- Floor of the gearbox that turns a robot vacuum's side brush. Datum: the brush's axis at floor level, x toward the middle gear; mm.
- It holds a bronze bush, 11 outside, 8 inside, 8 long, from z 16 to 24. The output gear turns in it and rests on its top.
- It seats the foot of the middle gear's 2 mm steel pin at x 18.5. That gear's underside is at z 22.3.
- It stands on two chassis posts at z 20, at (9.25, ±19.5), whose ST2.2 screws go on up into the gear case.
- The case's rim lands on it at z 21.7; inside, the case is rounded to radius 17.1 about each axis.
- Below, a 14.4 hole in the chassis surrounds the shaft. A felt washer 0.5 thick lies on the brush's hub, whose top is at z 13.4.
- A snagged brush pulls with 2.7 N at its tip.
- Hair and grit come from below. 200,000 a year.

Chassis posts and case rim leave 1.7 mm for the plate, which is stiff enough because the case is screwed down on it. It is moulded in PC-ABS V0.

The bush needs more length than the plate has, so a 14 mm boss runs from z 14.0 to 23.8. It fills the chassis's hole with 0.2 mm to spare all round and ends just above the felt, which closes the way for hair.

The bush is pressed down to a lip 2 mm thick. The lowest 2.8 mm of its seat is straight and tight, at 10.94 mm; above that the bore opens to 11.13 mm with draft, which releases the core and leads the bush in straight.

The pin stands in a blind hole 1.2 mm deep, in a small boss that ends 0.1 mm under the gear. The hole is shut below, so the pin can't drop out. A curved lip 1.2 mm high fits inside the case with 0.2 mm of play and locates it before the screws go in.

The part in CadQuery (millimetres):

```python
"""Brush base."""

import math
import cadquery as cq


def polar(r, angle, at=(0, 0)):
    return at[0] + r * math.cos(math.radians(angle)), at[1] + r * math.sin(math.radians(angle))


def lean(height, angle):
    """How far a drafted wall moves over its height."""
    return height * math.tan(math.radians(angle))


DRAFT = 1  # draft of short walls
SMALL_CLEAR = 2.5
SMALL_BOSS = 5
PIN_SEAT = 2.03
BRUSH_STAGE = (0.5, 10, 64)
BRUSH_CASE_R = 18.7
BRUSH_CASE_Z = (21.7, 32)
BRUSH_CD = BRUSH_STAGE[0] * (BRUSH_STAGE[1] + BRUSH_STAGE[2]) / 2
BRUSH_EARS = [(BRUSH_CD / 2, 19.5), (BRUSH_CD / 2, -19.5)]
BRUSH_PIN_Z = 21
BRUSH_SEAT_Z = 22.2
BRUSH_BASE_Z = 20
BRUSH_BUSH = (11, 8, 8)
BRUSH_BUSH_Z = 16
BRUSH_BOSS = 14
HUB_Z = 13.4


def level(z, x=0):
    return cq.Workplane("XY", origin=(x, 0, z))


def turned(points):
    """The profile (r, z) revolved about z."""
    return cq.Workplane("XZ").polyline(points).close().revolve(360, (0, 0, 0), (0, 1, 0))


def make_brush_base():
    top, (outer, inner, length) = BRUSH_CASE_Z[0], BRUSH_BUSH
    mouth = BRUSH_BUSH_Z + length - 0.2

    plate = (
        level(BRUSH_BASE_Z, BRUSH_CD / 2)
        .slot2D(BRUSH_CD + 2 * BRUSH_CASE_R, 2 * BRUSH_CASE_R)
        .extrude(top - BRUSH_BASE_Z)
    )
    ears = level(BRUSH_BASE_Z).pushPoints(BRUSH_EARS).circle((SMALL_BOSS + 0.4) / 2).extrude(top - BRUSH_BASE_Z)

    r, foot = BRUSH_BOSS / 2, HUB_Z + 0.6
    boss = turned([
        (0, foot),
        (r - lean(BRUSH_BASE_Z - foot, DRAFT), foot),
        (r, BRUSH_BASE_Z),
        (r, top),
        (r - lean(mouth - top, 2), mouth),
        (0, mouth),
    ])

    # the bush is pressed down to a lip
    r, lip_r = (outer - 0.06) / 2, (inner + 0.4) / 2
    bush_bore = turned([
        (0, HUB_Z),
        (lip_r - lean(BRUSH_BUSH_Z - HUB_Z, 2), HUB_Z),
        (lip_r, BRUSH_BUSH_Z),
        (r, BRUSH_BUSH_Z),
        (r, mouth - 0.3),
        (r + 0.3, mouth),
        (0, mouth),
    ])
    # above its straight seat the bore has draft, and leads it in
    r, seat = (outer + 0.13) / 2, BRUSH_BUSH_Z + 2.8
    lead_in = turned([(0, seat), (r - lean(mouth - seat, DRAFT), seat), (r, mouth), (0, mouth)])

    pin_boss = level(top, BRUSH_CD).circle(4 / 2).extrude(BRUSH_SEAT_Z - top)
    r = PIN_SEAT / 2
    pin_bore = turned([
        (0, BRUSH_PIN_Z),
        (r, BRUSH_PIN_Z),
        (r, BRUSH_SEAT_Z - 0.2),
        (r + 0.2, BRUSH_SEAT_Z),
        (0, BRUSH_SEAT_Z),
    ]).translate((BRUSH_CD, 0, 0))

    ear_holes = level(BRUSH_BASE_Z).pushPoints(BRUSH_EARS).circle(SMALL_CLEAR / 2).extrude(top - BRUSH_BASE_Z)

    # locates the case
    r0, r1 = BRUSH_CASE_R - 3.1, BRUSH_CASE_R - 1.8
    rib = (
        level(top, BRUSH_CD)
        .moveTo(*polar(r0, -60))
        .lineTo(*polar(r1, -60))
        .threePointArc(polar(r1, 0), polar(r1, 60))
        .lineTo(*polar(r0, 60))
        .threePointArc(polar(r0, 0), polar(r0, -60))
        .close()
        .extrude(1.2)
    )

    return (
        plate.union(ears)
        .union(boss)
        .cut(bush_bore)
        .cut(lead_in)
        .union(pin_boss)
        .cut(pin_bore)
        .cut(ear_holes)
        .union(rib)
    )


result = make_brush_base()
```
